- Lets a flywheel's bearing float in its cartridge, so that two O-rings of 2 mm cord can damp the rotor's vibration at up to 7,700 rpm.
- Heights run from the cartridge's shoulder, whose bore is 82 mm. The cartridge's seat is 103.2 mm across; a retaining ring closes it at 20.7 mm.
- The bearing is 95 mm outside with 1.1 mm corners, and lies from 2 to 20 mm.
- A shim or a spring, 89.5 mm outside, fills the 2 mm behind it.
- The upper bearing must slide as the shaft warms, and meet a stop after 0.4 mm. Upward thrust there reaches 0.9 kN.
- Catching rings stand 0.3 mm off the shaft, and must not be touched in normal running.
- Two per machine: 200 a year.

The sleeve has to be loose in the cartridge but precise round the bearing. I turn it from heat-treated alloy steel tube and grind only the 95 mm seat, in which the upper bearing slides.

Outside it is 103 mm, 0.1 mm clear of the cartridge all round. The O-rings carry it within that play. A hard knock closes the play before the shaft can cross the 0.3 mm to its catching ring.

Both grooves go down to 100 mm. That leaves 1.6 mm for a 2 mm cord, a squeeze of a fifth. They lie 10 mm apart so that the sleeve resists tilting, and 2.5 mm of wall remains under them.

A lip 1.6 mm thick at the shoulder end is the bearing's stop, 0.4 mm behind it. Its 90 mm bore clears the shim or spring. The thrust of 0.9 kN on about 400 mm² of contact is 2.2 MPa.

At 19.9 mm long, the sleeve ends 0.8 mm short of the retaining ring. Its lip meets the bearing first, which leaves 0.4 mm of end play, so nothing clamps it until the upper bearing reaches its stop.

The model, in build123d:

```python
"""Bearing sleeve. Floats on two O-rings, which damp the rotor's vibration; the upper bearing slides in it as the shaft warms."""

from build123d import *

BEARING_OD = 95
BEARING_B = 18
SLEEVE_SEAT = 103.2
SLEEVE_PLAY = 0.1
SLEEVE_EDGE = 0.5
SLEEVE_ROOT = 100
SLEEVE_GROOVE = 2.6
SLEEVE_RINGS = (5, 15)
SHIM_T = 2
SHIM_D = 89.5
SLEEVE_LIP = (SHIM_D + 0.5, SHIM_T - 0.4)  # the upper bearing meets it after 0.4, and takes any upward thrust
CUT = Mode.SUBTRACT
LOW = (Align.CENTER, Align.CENTER, Align.MIN)


def bosses(points, d, z0, z1, plane=Plane.XY, mode=Mode.ADD):
    with Locations(*[plane.location * Pos(x, y, z0) for x, y in points]):
        Cylinder(d / 2, z1 - z0, align=LOW, mode=mode)


def holes(points, d, z0, z1, plane=Plane.XY):
    bosses(points, d, z0, z1, plane, CUT)


def disc(d, z0, z1, bore=0):
    bosses([(0, 0)], d, z0, z1)
    if bore:
        holes([(0, 0)], bore, z0, z1)


SLEEVE_D, SLEEVE_L = SLEEVE_SEAT - 2 * SLEEVE_PLAY, BEARING_B + SHIM_T - SLEEVE_PLAY

with BuildPart() as sleeve:
    disc(SLEEVE_D, 0, SLEEVE_L, BEARING_OD)  # H6 for a bearing 7012
    chamfer(sleeve.edges().filter_by(GeomType.CIRCLE), SLEEVE_EDGE)
    disc(SLEEVE_ROOT, 0, SLEEVE_LIP[1], SLEEVE_LIP[0])
    for z in SLEEVE_RINGS:
        with BuildSketch(Plane.XZ):
            with Locations((SLEEVE_D / 2, z)):
                Rectangle(SLEEVE_D - SLEEVE_ROOT, SLEEVE_GROOVE)
        revolve(axis=Axis.Z, mode=CUT)

result = sleeve.part
```
